This block joins a therapy robot's inner link to its elbow pivot.

Datum: the pivot axis (z) crosses the tube's axis (x) at zero.
- Tube: Ø14, with an end stop that seats at x = 16.5. M3 cross screw at x = 31, its head seated 8.4 from the tube's axis, entering from above or below.
- Pivot pin, fixed in this block: Ø11.9 from z = −11 to 4, flange Ø18 from −13 to −11. Its Ø19 cap, z = 5 to 12, must touch only the pin.
- The outer link's block turns below z = −14. Its face has two opposite arc pockets, radius 10.5 to 20, 4.5 deep, 163° long, centred square to its tube.
- Stop the elbow at 35° and 150° between tubes. The outer link's tube lies on this block's −y side.
- Loads: 100 N in the plane, 20 N·m on the stops.
- Light; indoors. 40 a year, used either way up.

A light block with inner hollows suits powder printing in nylon 12. The pin bore and tube socket are then machined to size.

The block is 50 mm wide and 26 high. Round the pivot it steps down 8 mm, with a notch of radius 15, so the cap sits inside the block's height. A shallow recess keeps the cap off the nylon. Between notch and socket floor 1.5 mm remains.

A solid spine, 22 mm wide, joins pivot and socket. The rest is hollow inside 3 mm walls, save beside the notch, where the roof is solid and 11 mm thick. It empties through two Ø5 holes underneath. Screw seats on both faces let the block be used either way up.

The pockets are 163° long and the elbow moves 115°, so two opposite dogs of 48° give the stops. They are 5 mm high, 4 of it engaged. At 20 N·m each takes about 660 N on 8.5 × 4 mm, or 19 MPa.

The model, in CadQuery:

```python
"""Stepped block."""

import math

import cadquery as cq

ELBOW_LIMITS = (35, 150)  # between the tubes, kept by stop dogs
M3_CLEAR = 3.4
LEAD_IN = 0.4
END_GAP = 0.5
ELBOW_DOGS = (11, 19.5, 5)
DOG_ARC = 48
WALL = 3
CORNER_R = 2
SOCKET_D = 14.1
PIN_IN = 13
PIN_SEAT = 8.4
PIN_BORE = 9
BLOCK_PIN = 31
PLUG_FLANGE = (13.4, 1.5)
BLOCK_W, BLOCK_H, BLOCK_R, EDGE = 50, 26, 4, 1
STEPPED_L, STEP_H, STEP_X, NOTCH_R, STEPPED_NECK = 40, 8, 1, 15, (20, 7)
SPINE_W, POWDER_HOLE_Y, POWDER_HOLE_D = 22, 16, 5  # the block is hollow round a spine that joins pivot and socket, and empties underneath
ELBOW_PIN_D = 12
ELBOW_FLANGE = (18, 2)
PIVOT_CAP_RECESS = (22, 0.5)

half, top = BLOCK_W / 2, BLOCK_H / 2


def posts(points, d, z0, z1):
    return cq.Workplane("XY", origin=(0, 0, z0)).pushPoints(points).circle(d / 2).extrude(z1 - z0)


def socket_floor(pin_x):
    return pin_x - PIN_IN - PLUG_FLANGE[1]


def tube_socket(pin_x, mouth):
    """Socket for a 14 mm tube along x, with a seat for the cross screw on both sides."""
    floor, r = socket_floor(pin_x), SOCKET_D / 2
    return (
        cq.Workplane("XY")
        .polyline([(floor, 0), (floor, r), (mouth - LEAD_IN, r), (mouth, r + LEAD_IN), (mouth, 0)])
        .close()
        .revolve(360, (0, 0, 0), (1, 0, 0))
        .union(posts([(pin_x, 0)], M3_CLEAR, -PIN_SEAT, PIN_SEAT))
        .union(posts([(pin_x, 0)], PIN_BORE, PIN_SEAT, top))
        .union(posts([(pin_x, 0)], PIN_BORE, -PIN_SEAT, -top))
    )


def stop_dogs(dogs, limits, z):
    """Two opposite sectors of a ring, hanging from z."""
    r0, r1, h = dogs
    start = 90 - sum(limits) / 2 - DOG_ARC / 2
    dog = (
        cq.Workplane("XZ")
        .moveTo((r0 + r1) / 2, z - h / 2)
        .rect(r1 - r0, h)
        .revolve(DOG_ARC, (0, 0, 0), (0, 1, 0))
        .rotate((0, 0, 0), (0, 0, 1), start)
    )
    return dog, dog.rotate((0, 0, 0), (0, 0, 1), 180)


def round_nosed(inset, z0, z1):
    r, end = half - inset, STEPPED_L - inset
    return (
        cq.Workplane("XY", origin=(0, 0, z0))
        .moveTo(0, r)
        .threePointArc((-r, 0), (0, -r))
        .lineTo(end, -r)
        .lineTo(end, r)
        .close()
        .extrude(z1 - z0)
        .edges("|Z and >X")
        .fillet(BLOCK_R - inset)
    )


def room_round_spine(z0, z1, start=-BLOCK_W):
    """It leaves a wall inside the outline, and reaches back to x = start."""
    plane = cq.Workplane("XY", origin=(0, 0, z0))
    spine = plane.center(BLOCK_W / 2, 0).slot2D(BLOCK_W + SPINE_W, SPINE_W).extrude(z1 - z0)
    back = plane.center(start - BLOCK_W / 2, 0).rect(BLOCK_W, BLOCK_W).extrude(z1 - z0)
    return (
        round_nosed(WALL, z0, z1)
        .cut(spine)
        .cut(back)
        .edges("|Z")
        .filter(
            lambda e: e.Center().x > EDGE
            and (abs(e.Center().y) < SPINE_W / 2 + EDGE or e.Center().x < start + EDGE)
        )
        .fillet(CORNER_R)
    )


step = top - STEP_H
lower = round_nosed(0, -top, step).faces("<Z").edges().chamfer(EDGE)

raised = (
    cq.Workplane("XY", origin=(0, 0, step))
    .center((STEP_X + STEPPED_L) / 2, 0)
    .rect(STEPPED_L - STEP_X, BLOCK_W)
    .extrude(STEP_H)
    .edges("|Z and >X")
    .fillet(BLOCK_R)
    .cut(posts([(0, 0)], 2 * NOTCH_R, step, top))
    .edges("|Z and <X")
    .fillet(CORNER_R)
    .faces(">Z")
    .edges()
    .fillet(EDGE)
)

# the nose's rim is rounded too
mid = EDGE * math.sqrt(0.5)
rim = (
    cq.Workplane("YZ")
    .moveTo(half - EDGE, step)
    .threePointArc((half - EDGE + mid, step - EDGE + mid), (half, step - EDGE))
    .lineTo(half + EDGE, step - EDGE)
    .lineTo(half + EDGE, step + EDGE)
    .lineTo(half - EDGE, step + EDGE)
    .close()
    .revolve(180, (0, 0, 0), (0, 1, 0))
)

neck = cq.Workplane("YZ", origin=(STEPPED_L, 0, 0)).circle(STEPPED_NECK[0] / 2).extrude(STEPPED_NECK[1])

pin_r = ELBOW_PIN_D / 2
flange_r = (ELBOW_FLANGE[0] + END_GAP) / 2
flange_z = ELBOW_FLANGE[1] - top
cap_r = PIVOT_CAP_RECESS[0] / 2
cap_z = step - PIVOT_CAP_RECESS[1]
pivot = (
    cq.Workplane("XZ")
    .polyline([
        (0, -top),
        (flange_r, -top),
        (flange_r, flange_z),
        (pin_r + LEAD_IN, flange_z),
        (pin_r, flange_z + LEAD_IN),
        (pin_r, cap_z),
        (cap_r, cap_z),
        (cap_r, step),
        (0, step),
    ])
    .close()
    .revolve(360, (0, 0, 0), (0, 1, 0))
)

stepped = (
    lower.union(raised)
    .cut(rim)
    .union(neck)
    .cut(tube_socket(BLOCK_PIN, STEPPED_L + STEPPED_NECK[1]))
    .cut(pivot)
)
for dog in stop_dogs(ELBOW_DOGS, ELBOW_LIMITS, -top):
    stepped = stepped.union(dog)
stepped = (
    stepped.cut(room_round_spine(WALL - top, step - WALL))
    .cut(room_round_spine(0, top - WALL, NOTCH_R))
    .cut(posts([(0, -POWDER_HOLE_Y), (0, POWDER_HOLE_Y)], POWDER_HOLE_D, 0, -top))
)

result = stepped
```
